Carries the low-fluid switch in a brake tank's screw cap. Heights from the neck's rim, on its axis.

- Snaps into the cap ring's 26 mm hole, whose edge spans +2.6 to +3.6 mm over a 28 mm recess. The ring, 53 mm across, turns; this part doesn't. The tank's roof lies at −18.
- A rubber washer, 43 by 25 mm, lies under the ring.
- Reed switch, 5 × 17 mm, contacts at −47.5, kept dry. Its leads are soldered to two flat brass terminals, 0.61 mm thick, at +5.7. Their 1.5 mm blades, 5 mm apart, end 44 mm off the axis.
- A rigid foam float, bore 8.8 × 11.5 mm, slides 7 mm down from −42 and must stay on. Its ring magnet, 18 × 12 × 3 mm, lies on top of that bore and works the reed.
- The harness plug slides over a socket 13 × 8.4 mm outside and 14 mm deep. Its latch needs a catch on top, 6 mm from the socket's floor.
- A 41.6 mm cover closes the top at +7.2.
- The tank must breathe.
- Room in the neck: 30 mm across, down to −65.
- DOT 4, −40 to 120 °C; 300,000 yearly.

Fluid must never reach the reed, so one moulding forms plate, socket and a probe closed at its foot. PP-GF30 resists the fluid and is stiff enough for the long probe. It is injection moulded round the terminals, with 1.2 mm of floor left under them.

The reed drops in from above onto a ledge, with about 1.3 mm of wall round it. Outside, an 8 mm neck gives the float 0.4 mm of play all round. A 10.4 mm shoulder stops it at −42 and a barb at −60.5, which leaves 7 mm of travel. The barb is 9.2 mm across, so it stretches the foam's bore by only 4.5% on fitting.

The 25.7 mm hub turns in the ring, held by two beads 11 mm wide and 27.1 mm across. A slot in the hub and a notch on the opposite side under the plate make a winding air path that never enters the switch. A raised lip centres the cover. A ribbed leg reaches down outside the ring.

The part in CadQuery (millimetres):

```python
"""Switch housing."""

import cadquery as cq

RIB_DRAFT = 0.6
RING_TOP = 3.6
SWIVEL_D = 25.7
BEAD = 0.7
BEAD_W = 11
BEAD_Z = 2.4
VENT_W = 1.2
SWITCH_D = 44
PLATE_Z = 4.2
PLATE_T = 3
COVER_D = 41.6
LEG_X, LEG_Y, LEG_W, LEG_T, LEG_Z, LEG_RIB_X = -3, -36, 15, 2.4, -17.5, -4
BRIDGE_W = (11, 26)
SHROUD = (13, 8.4)
SHROUD_L = 14
SHROUD_T = 1.2
CATCH_AT = 6
CATCH_W = 3
BLADE_T, BLADE_W, BLADE_PITCH, BLADE_L = 0.61, 1.5, 5, 8  # tabs of a sealed 1.5 mm two-way connector
STRIP_W, STRIP_END, ANCHOR_D, TRAY_D = 3.6, -6.3, 1.4, 22  # the tray's floor is closed under the terminals, and keeps the fluid out of the switch
STRIP_X = (BLADE_PITCH - BLADE_W + STRIP_W) / 2
ANCHOR_AT = (STRIP_X, -15)
PROBE_ROOT, PROBE_D, PROBE_NECK, PROBE_BARB, PROBE_T = 14, 10.4, 8, 9.2, 1.5
REED_D = 5
REED_L = 17
REED_Z = -47.5
FLOAT_H = 16
FLOAT_POCKET = 4.5
FLOAT_TRAVEL = 7
FLOAT_MAGNET = (18, 12, 3)
FLOAT_Z = REED_Z - FLOAT_MAGNET[2] / 2 + FLOAT_TRAVEL  # under the magnet, afloat; it sinks 2 as the level falls to the lower mark, and the reed closes
PROBE_END = FLOAT_Z + FLOAT_POCKET - FLOAT_H - FLOAT_TRAVEL
BLADE_Z, COVER_Z = PLATE_Z + PLATE_T / 2, PLATE_Z + PLATE_T


def across(y, z=0):
    """An upright workplane at y, with x and z as its axes. It faces -y."""
    return cq.Workplane("XZ", origin=(0, y, z))


def outline(*corners):
    """A face through corners (u, v); a third number rounds that corner."""
    sketch = cq.Sketch().face(cq.Wire.makePolygon([cq.Vector(*c[:2]) for c in corners], close=True))
    for u, v, radius in (c for c in corners if len(c) == 3):
        sketch = sketch.vertices(cq.NearestToPointSelector((u, v, 0))).fillet(radius).reset()
    return sketch


def section(*corners):
    """A half section through corners (r, z), to revolve about z."""
    return cq.Workplane("XZ").placeSketch(outline(*corners))


def catch():
    """The ramp that a plug's latch rides over. It stands on the socket, which opens toward -y."""
    ramp = [(-CATCH_AT, 0), (-CATCH_AT, 0.8), (-CATCH_AT - 0.6, 0.8), (-CATCH_AT - 3, 0)]
    return cq.Workplane("YZ", origin=(-CATCH_W / 2, LEG_Y, top)).polyline(ramp).close().extrude(CATCH_W)


def shroud_outline(inset=0):
    """The rounded outline of the connector's shroud, or of its hollow."""
    return cq.Sketch().rect(SHROUD[0] - 2 * inset, SHROUD[1] - 2 * inset).vertices().fillet(3 - inset)


def socket_room():
    """The hollow of the connector's shroud."""
    return (
        across(LEG_Y - SHROUD_L, BLADE_Z)
        .placeSketch(shroud_outline(SHROUD_T))
        .extrude(-SHROUD_L, taper=RIB_DRAFT)
    )


def terminal_outline():
    """A blade for the plug, and a wide strip whose end takes one lead of the reed switch."""
    x0, x1, tip = (BLADE_PITCH - BLADE_W) / 2, (BLADE_PITCH + BLADE_W) / 2, LEG_Y - BLADE_L
    corners = [(x0, tip), (x1, tip), (x1, LEG_Y + 2), (x0 + STRIP_W, LEG_Y + 5), (x0 + STRIP_W, STRIP_END), (x0, STRIP_END)]
    return [(x, y, 0.5) for x, y in corners]


def make_terminal():
    return (
        cq.Workplane("XY", origin=(0, 0, BLADE_Z - BLADE_T / 2))
        .placeSketch(outline(*terminal_outline()))
        .extrude(BLADE_T)
        .pushPoints([ANCHOR_AT])
        .circle(ANCHOR_D / 2)
        .cutThruAll()
    )


def probe_bore():
    """Corners (r, z) of the dry hollow in the probe, from the top. The reed switch stands on its ledge."""
    wide, r, ledge = PROBE_D / 2 - PROBE_T, REED_D / 2, REED_Z - REED_L / 2
    return [(PROBE_ROOT / 2 - PROBE_T, BLADE_Z), (wide, FLOAT_Z + 4), (r + 0.25, FLOAT_Z + 1), (r + 0.1, ledge),
            (r - 0.4, ledge), (r - 0.5, PROBE_END - 1.5), (0, PROBE_END - 1.5)]


hub, probe, neck = SWIVEL_D / 2, PROBE_D / 2, PROBE_NECK / 2
rim, top = SWITCH_D / 2, BLADE_Z + SHROUD[1] / 2

# Plate with the closed probe on whose neck the float slides, the hub that snaps into the ring, and the lip that centres the cover and hides its weld
housing = section(
    *probe_bore(), (0, PROBE_END - 3), (neck - 0.6, PROBE_END - 3), (PROBE_BARB / 2, PROBE_END - 0.4), (PROBE_BARB / 2, PROBE_END),
    (neck, PROBE_END), (neck, FLOAT_Z), (probe, FLOAT_Z), (PROBE_ROOT / 2, PLATE_Z, 0.6), (hub - 1.5, PLATE_Z, 0.6), (hub - 1.3, -3),
    (hub - 0.5, -3), (hub - 0.07, -1.5), (hub, RING_TOP + 0.1), (hub + 2, RING_TOP + 0.1), (hub + 2, PLATE_Z),
    (rim, PLATE_Z, 0.6), (rim, COVER_Z + 1, 0.5), (COVER_D / 2 + 0.15, COVER_Z + 1), (COVER_D / 2 + 0.1, COVER_Z),
    (TRAY_D / 2 + 0.5, COVER_Z), (TRAY_D / 2, BLADE_Z),
).revolve()
bead = section((hub - 0.5, BEAD_Z), (hub - 0.5, BEAD_Z - 0.9), (hub, BEAD_Z - 0.9), (hub + BEAD, BEAD_Z - 0.1), (hub + BEAD, BEAD_Z)).revolve()
housing = housing.union(bead.intersect(cq.Workplane("XY").box(SWITCH_D, BEAD_W, 2 * PLATE_Z)))

# The tank breathes through a slot behind the cap seal, half way round the swivel's gap, and out by a notch under the plate
w = VENT_W / 2
slot = across(hub + 2).polyline([(w + 0.1, -3), (w, BEAD_Z), (-w, BEAD_Z), (-w - 0.1, -3)]).close().extrude(4)
notch = cq.Workplane("XY", origin=(0, -hub - 1.5, PLATE_Z - 1)).box(2 * VENT_W, 3, 1, centered=(True, True, False))
housing = housing.cut(slot).cut(notch)

# Bridge, socket and the catch for the plug's latch
tip, root = BRIDGE_W[0] / 2, BRIDGE_W[1] / 2
bridge = (
    cq.Workplane("XY", origin=(0, 0, PLATE_Z))
    .polyline([(tip, LEG_Y), (root, 5 - rim), (-root, 5 - rim), (-tip, LEG_Y)])
    .close()
    .extrude(PLATE_T)
)
shroud = across(LEG_Y + LEG_T, BLADE_Z).placeSketch(shroud_outline()).extrude(LEG_T + SHROUD_L)
housing = housing.union(bridge).union(shroud).union(catch())

# The ribbed leg reaches down toward the tank
leg = (
    cq.Workplane("XY", origin=(LEG_X, LEG_Y + LEG_T / 2, BLADE_Z))
    .rect(LEG_W, LEG_T)
    .extrude(LEG_Z - BLADE_Z, taper=RIB_DRAFT)
)
rib = (
    cq.Workplane("XY", origin=(LEG_RIB_X, LEG_Y, BLADE_Z))
    .rect(1.6, 2)
    .extrude(LEG_Z - BLADE_Z, taper=RIB_DRAFT)
)
housing = housing.union(leg.union(rib))

terminal = make_terminal()
housing = housing.cut(socket_room()).cut(terminal).cut(terminal.mirror("YZ"))

result = housing
```
